- Carries a servo motor's rotor and drives the customer's coupling at up to 6,000 rpm. Datum: mounting face z = 0, rearward positive.
- Coupling: 11 h6 from z = -30 to -3, key 4 x 4 x 18, M4 end thread.
- Optional seal runs on 14 mm, z = -3 to 1.
- Front bearing: 15 mm bore, z = 3.6 to 12.6, fitted from the front.
- Rotor core: 14 mm bore, z = 17 to 42, with a tongue 2.45 wide and 0.75 high; a 1.52 mm ring at each end. All are pressed on from the rear.
- Rear bearing: 8 mm bore, z = 51 to 58.
- Encoder hub: 8 mm bore, its inner floor at z = 62.2; an M3 centre screw pulls it against the bearing.
- Load: 245 N across at z = -15, 98 N along, 1.91 N m.
- 60,000 needed yearly.

Everything slides on from one end or the other, so the diameters fall away from a 17.6 mm collar. The front bearing stops on one side of it and the rotor's ring on the other. I turn it from C45 bar and grind the journals in one holding, so that they run true.

Bending is worst at the 11 mm step: 245 N x 12 mm gives 22 MPa, low for this steel. A 0.5 mm radius eases that corner.

The core seat is knurled to 14.04 mm for the press fit. A keyway 2.5 mm wide, open toward the rear, clocks the core as it goes on. Behind it an 11 mm neck gives the rear bearing its shoulder. The shaft ends at z = 61.8, 0.4 mm short of the hub's floor, so the M3 screw clamps the bearing and not the shaft's end. The output keyway is 3.96 mm wide and grips the key.

The part in CadQuery (millimetres):

```python
"""Shaft."""

import cadquery as cq

M3, M4 = 3, 4
PITCH = {M3: 0.5, M4: 0.7}
LEAD = 0.3  # radial height of the lead-ins on the core seat and the rear journal
PILOT_H = 3
FRONT_SEAT_FROM = 2
PAD_TO = 57.8
FRONT_BEARING = (15, 32, 9, 20.4)  # 6002-2RS
REAR_BEARING = (8, 22, 7, 12.5)  # 608-2RS
WAVE_HIGH = 1.6
FRONT_BEARING_AT = FRONT_SEAT_FROM + WAVE_HIGH
REAR_SEAT_DEEP = 6.8  # how deep the rear bearing sits in its bracket's raised pad, which ends at PAD_TO; a 608 is 6.88 to 7 wide, so it always stands proud and can be clamped
REAR_BEARING_AT = PAD_TO - REAR_SEAT_DEEP
SHAFT_D, SHAFT_OUT, SHAFT_EDGE = 11, 30, 0.5  # 11 h6
SHOULDER_D, SHOULDER_TO = 14, 3
COLLAR_D = 17.6
CORE_SEAT_D, CORE_GRIP = 14, 0.04  # straight knurl, for the press fit of core and rings
CORE_KEYWAY_W, CORE_KEYWAY_DEEP = 2.5, 0.9  # clocks the two packs of the core
NECK_D, SHAFT_END = 11, 61.8
JOURNAL_GRIP = 0.008  # k5 on the 15 mm journal; k6 on the 8 mm one, where k5 ends at 0.007
END_THREAD, END_SINK = 8, 5
HUB_THREAD, HUB_SINK = 8, 4
KEY_W = 4
KEYWAY_DEEP = 2.5
KEYWAY_L = 20
KEYWAY_W = KEY_W - 0.04  # DIN 6885 P9, at its low end: it grips every h9 key
SHEET, SHEETS, STACK_FROM = 0.5, 50, 17
STACK = SHEET * SHEETS
STACK_TO = STACK_FROM + STACK
BALANCE_T = 1.52


def section():
    """The shaft's half section (radius, z) from the tip to the rear end."""
    tip, shoulder, collar, core, neck = (SHAFT_D - 0.006) / 2, SHOULDER_D / 2, COLLAR_D / 2, (CORE_SEAT_D + CORE_GRIP) / 2, NECK_D / 2
    front, rear = (FRONT_BEARING[0] + JOURNAL_GRIP) / 2, (REAR_BEARING[0] + JOURNAL_GRIP) / 2
    collar_from, collar_to, core_to = FRONT_BEARING_AT + FRONT_BEARING[2], STACK_FROM - BALANCE_T, STACK_TO + BALANCE_T + 1.5
    return (
        cq.Workplane("XZ")
        .moveTo(0, -SHAFT_OUT)
        .lineTo(tip - SHAFT_EDGE, -SHAFT_OUT)
        .lineTo(tip, -SHAFT_OUT + SHAFT_EDGE)
        .lineTo(tip, -PILOT_H - 0.5)
        .tangentArcPoint((0.5, 0.5))
        .lineTo(shoulder - SHAFT_EDGE, -PILOT_H)
        .lineTo(shoulder, -PILOT_H + SHAFT_EDGE)
        .lineTo(shoulder, SHOULDER_TO - SHAFT_EDGE)
        .lineTo(front, SHOULDER_TO)
        .lineTo(front, collar_from - 0.2)
        .tangentArcPoint((0.2, 0.2))
        .lineTo(collar, collar_from)
        .lineTo(collar, collar_to)
        .lineTo(core + 0.2, collar_to)
        .tangentArcPoint((-0.2, 0.2))
        .lineTo(core, core_to - 1)
        .lineTo(core - LEAD, core_to)
        .lineTo(neck + 0.5, core_to)
        .tangentArcPoint((-0.5, 0.5))
        .lineTo(neck, REAR_BEARING_AT)
        .lineTo(rear + 0.2, REAR_BEARING_AT)
        .tangentArcPoint((-0.2, 0.2))
        .lineTo(rear, SHAFT_END - SHAFT_EDGE)
        .lineTo(rear - LEAD, SHAFT_END)
        .lineTo(0, SHAFT_END)
        .close()
    )


shaft = section().revolve(360, (0, 0, 0), (0, 1, 0))

for end, size, deep, sink in (("<Z", M4, END_THREAD, END_SINK), (">Z", M3, HUB_THREAD, HUB_SINK)):
    shaft = shaft.faces(end).workplane().cskHole(size, sink, 90, depth=deep)
    shaft = shaft.faces(end).workplane().hole(size - PITCH[size], depth=deep + 3 * PITCH[size])

keyway = (
    cq.Workplane(cq.Plane((SHAFT_D / 2 - KEYWAY_DEEP, 0, -SHAFT_OUT), xDir=(0, 0, 1), normal=(1, 0, 0)))
    .slot2D(2 * KEYWAY_L, KEYWAY_W)
    .extrude(KEY_W)
)
core_keyway = (  # open toward the neck
    cq.Workplane(cq.Plane((CORE_SEAT_D / 2 - CORE_KEYWAY_DEEP, 0, STACK_TO), xDir=(0, 0, 1), normal=(1, 0, 0)))
    .slot2D(2 * STACK + CORE_KEYWAY_W, CORE_KEYWAY_W)
    .extrude(CORE_KEYWAY_W)
)

result = shaft.cut(keyway).cut(core_keyway)
```
